In a snowmobile's driven pulley a compression spring stands between two aluminium castings that twist against each other by 46 degrees at every shift. Each end of the spring needs a seat that lets it slip instead of winding up.

- Spring: 68 mm outside, 55 mm inside, ends ground flat; 890 to 1,260 N.
- Lower casting: an annular well, its floor flat between 56 and 68 mm diameter, with fillets up to walls at 53.6 and 70.4 mm.
- Upper casting: a wider flat roof.
- The castings are 89 mm apart when shut, and the spring needs at least 85 mm of that.
- No grease; −30 to 100 °C.
- Two per pulley, 24,000 a year, alike at both ends.

Acetal slides well on both steel and aluminium without grease, and a flat ring is all the job needs. At 68 mm outside and 56 mm inside it covers exactly the flat of the lower floor, and doesn't ride up on the fillets.

The thickness is 1.5 mm. Two seats then take 3 mm and leave the spring 86 mm. Over the whole ring 1,260 N is only about 1.1 MPa; the ground end of the wire touches less than that, but the pressure stays low for acetal. The ring is injection moulded in one even thickness, gated on its outer edge so that both sliding faces stay clean.

CAD program (FreeCAD, mm):

```python
"""Spring seat."""

import FreeCAD as App
import Part
from FreeCAD import Vector

SPRING_D = 68
SPRING_SEAT_T, SPRING_SEAT_BORE = 1.5, 56

disc = Part.makeCylinder(SPRING_D / 2, SPRING_SEAT_T)
bore = Part.makeCylinder(SPRING_SEAT_BORE / 2, SPRING_SEAT_T + 2, Vector(0, 0, -1))

result = disc.cut(bore)
Part.show(result)
```
